Pupils will open this lid with a finger, many times a term. It closes one of two equal battery bays under a small robot and keeps two AAA cells (24 g) in when the robot hits a wall at 1.5 m/s.

Datum: the chassis centre at floor level, y outward to the bay, z up, mm.

- Opening: x ±25.8, y 8.25 to 31.85. Above z 4.2 it starts at y 9.75; the foot of the wall there is the lid's upper stop.
- Cells: along x, up to 10.5 across, axes at y 15.3 and 26.2, z 9.8.
- Outer wall: two slots at x ±15.5, 6.4 wide, over ledges at z 6.2; usable to y 33.4.
- Inner side: a fixed bridge, z 4.5 to 6, edge at y 3, with a notch 5 wide back to y 1.9. Above it is a shaft x ±4, y 0 to 8.3, free to z 20.
- One bay has a 12.7 ball beside it, centred at (0, 38.15, 6.35). The same lid must fit both.

Stay at least 2 above the floor. Quantity: 20,000 a year.

The slots and the bridge suggest the motion: hook the outer edge in, then swing the inner edge up until it clicks. I mould lid, tabs and spring in one piece of ABS, so there is nothing to lose.

The shell is 1.4 thick with its underside at z 2.8, and curves up round the outer cell. Its inner face is at z 4.2, 0.35 below the largest cell. Two tabs 6 wide reach to y 33.2 above the ledges.

A short stiff catch would be hard on fingers and on the plastic, so the latch is a loop that climbs to z 14.6 and comes down again, 1.4 thick. Its free leg stands on the bridge with 0.7 of overlap, on both sides of the notch. A finger tab 4 wide passes through the notch; pushing it outward frees the leg, at an estimated 4 N, to be tested. The loop is open below, so a blade in the mould can form its inside.

A hollow of radius 6.9 clears the ball, and the outer bend has a dish 0.5 deep.

CAD program (FreeCAD, mm):

```python
"""Battery cover."""

import math
import FreeCAD as App
import Part
from FreeCAD import Vector

CELL_Z = 9.8
FRAME_Y = 2.25
BELLY_Z, BELLY_R, FRAME_PARTING = 2.8, 7, 15.2
BRIDGE_Z = (4.5, 6)
TAB_X = 15.5
BALL_D = 12.7
BALL_Y = 40.4
CUP_DRAFT = 2
COVER_X, COVER_T, COVER_IN, COVER_OUT, COVER_EDGE_Z = 25.7, 1.4, 8.4, 31.75, 6.9
COVER_BEND_OUT, COVER_CORNER, COVER_ROUND = 26.3, 0.9, 0.6
COVER_TAB_W, COVER_TAB_OUT, COVER_TAB_Z = 6, (31, 33.2), (6.3, 7.4)
LOOP_W, LOOP_T, LOOP_R, LOOP_OUT, LOOP_Z = 7.6, 1.4, 2.1, 5.95, 12.5  # the latch's spring, which lets go at about 4 N
LOOP_ROOT_OUT, LOOP_CATCH_OUT, CATCH_Z = 8.2, 2.3, BRIDGE_Z[1] + 0.2
FINGER_W, FINGER_OUT, FINGER_Z = 4, 1, (3.2, 4.3)
SCALLOP_R, DISH_R, DISH_DEPTH, DISH_ANGLE = 6.9, 11, 0.5, 49


def rect(x0, x1, y0, y1, corner=0):
    return outline((x0, y0, corner), (x1, y0, corner), (x1, y1, corner), (x0, y1, corner))


def outline(*points):
    """A face through the points; a point with a third number rounds its corner."""
    corners = [Vector(p[0], p[1], 0) for p in points]
    bends = []
    for i, p in enumerate(points):
        corner = corners[i]
        r = p[2] if len(p) == 3 else 0
        if not r:
            bends.append((corner, corner, corner))
            continue
        back = (corners[i - 1] - corner).normalize()
        ahead = (corners[(i + 1) % len(corners)] - corner).normalize()
        half = back.getAngle(ahead) / 2
        reach = r / math.tan(half)
        middle = corner + (back + ahead).normalize() * (r / math.sin(half) - r)
        bends.append((corner + back * reach, middle, corner + ahead * reach))
    edges = []
    for i, (start, middle, end) in enumerate(bends):
        if start.distanceToPoint(end) > 1e-6:
            edges.append(Part.Arc(start, middle, end).toShape())
        edges.append(Part.LineSegment(end, bends[(i + 1) % len(bends)][0]).toShape())
    return Part.Face(Part.Wire(edges))


def lean(height, angle):
    return height * math.tan(math.radians(angle))


def pad(plan, z, end):
    """Extrudes a plan from height z to the end."""
    return plan.translated(Vector(0, 0, z)).extrude(Vector(0, 0, end - z))


def across(profile, x0, x1):
    """Extrudes a (y, z) profile from x0 to x1."""
    solid = profile.extrude(Vector(0, 0, x1 - x0))
    solid.Placement = App.Placement(Vector(x0, 0, 0), App.Rotation(Vector(1, 1, 1), 120))
    return solid


def loop_profile(inset):
    """The latch loop, filled: its outside, or a line that far inside it."""
    r, free = LOOP_R - inset, LOOP_CATCH_OUT + inset
    left, right = Vector(LOOP_OUT - r, LOOP_Z, 0), Vector(LOOP_OUT + r, LOOP_Z, 0)
    arc = Part.Arc(left, Vector(LOOP_OUT, LOOP_Z + r, 0), right).toShape()
    legs = Part.makePolygon([right, Vector(LOOP_ROOT_OUT - inset, BELLY_Z, 0), Vector(free, BELLY_Z, 0), Vector(free, CATCH_Z, 0), left])
    return Part.Face(Part.Wire([arc] + legs.Edges))


def loop_width():
    """The latch narrows toward its top."""
    top = LOOP_Z + LOOP_R + 1
    narrow = LOOP_W / 2 - lean(top - BELLY_Z, CUP_DRAFT + 0.5)
    points = [(-LOOP_W / 2, BELLY_Z), (LOOP_W / 2, BELLY_Z), (narrow, top), (-narrow, top), (-LOOP_W / 2, BELLY_Z)]
    profile = Part.Face(Part.makePolygon([Vector(x, 0, z) for x, z in points]))
    return profile.extrude(Vector(0, COVER_IN + 1, 0))


def belly_profile(r):
    """The side view of the frame's underside, filled, at radius r about the outer cell."""
    return outline((0, CELL_Z - r), (COVER_BEND_OUT + r, CELL_Z - r, r), (COVER_BEND_OUT + r, FRAME_PARTING), (0, FRAME_PARTING))


def polar(r, angle):
    return (r * math.cos(math.radians(angle)), r * math.sin(math.radians(angle)))


cover = across(belly_profile(BELLY_R), -COVER_X, COVER_X)
cover = cover.common(pad(rect(-COVER_X, COVER_X, COVER_IN, 2 * COVER_OUT, COVER_CORNER), BELLY_Z, FRAME_PARTING)).removeSplitter()
cover = cover.makeFillet(COVER_ROUND, [e for e in cover.Edges if e.CenterOfMass.z < BELLY_Z + 0.01 and e.CenterOfMass.y < COVER_IN + 0.01])
cover = cover.cut(across(belly_profile(BELLY_R - COVER_T), -COVER_X, COVER_X))
cover = cover.common(pad(rect(-COVER_X, COVER_X, 0, COVER_OUT, COVER_ROUND), BELLY_Z, COVER_EDGE_Z))
for x in (TAB_X, -TAB_X):
    tab = outline((COVER_TAB_OUT[0], COVER_TAB_Z[0]), (COVER_TAB_OUT[1], COVER_TAB_Z[0]), (COVER_TAB_OUT[1], COVER_TAB_Z[1], 0.5), (COVER_TAB_OUT[0], COVER_TAB_Z[1]))
    cover = cover.fuse(across(tab, x - COVER_TAB_W / 2, x + COVER_TAB_W / 2))
cover = cover.removeSplitter()
cover = cover.cut(Part.makeSphere(SCALLOP_R, Vector(0, BALL_Y - FRAME_Y, BALL_D / 2)))  # clears the ball
out, down = polar(BELLY_R + DISH_R - DISH_DEPTH, DISH_ANGLE - 90)
cover = cover.cut(Part.makeSphere(DISH_R, Vector(0, COVER_BEND_OUT + out, CELL_Z + down)))

# spring latch: a loop whose free leg stands on the bridge, and a finger tab that frees it
latch = across(loop_profile(0), -LOOP_W, LOOP_W)
latch = latch.fuse(across(rect(LOOP_ROOT_OUT - LOOP_T / 2, COVER_IN + COVER_CORNER, BELLY_Z, BELLY_Z + COVER_T), -LOOP_W, LOOP_W)).removeSplitter()
latch = latch.cut(across(loop_profile(LOOP_T), -LOOP_W, LOOP_W))
latch = latch.cut(across(rect(0, LOOP_OUT, BELLY_Z, CATCH_Z), -LOOP_W, LOOP_W))
latch = latch.common(loop_width()).removeSplitter()
latch = latch.makeFillet(LOOP_T - 0.2, [e for e in latch.Edges
                                        if abs(e.CenterOfMass.z - BELLY_Z) < 0.01 and abs(e.CenterOfMass.y - (LOOP_ROOT_OUT - LOOP_T)) < 0.01])
finger = across(outline((FINGER_OUT, FINGER_Z[0], 0.3), (LOOP_CATCH_OUT + LOOP_T, FINGER_Z[0], 0.3), (LOOP_CATCH_OUT + LOOP_T, CATCH_Z), (LOOP_CATCH_OUT, CATCH_Z),
                        (LOOP_CATCH_OUT, FINGER_Z[1]), (FINGER_OUT, FINGER_Z[1])), -FINGER_W / 2, FINGER_W / 2)
cover = cover.fuse(latch).fuse(finger).removeSplitter()

result = cover
Part.show(result)
```
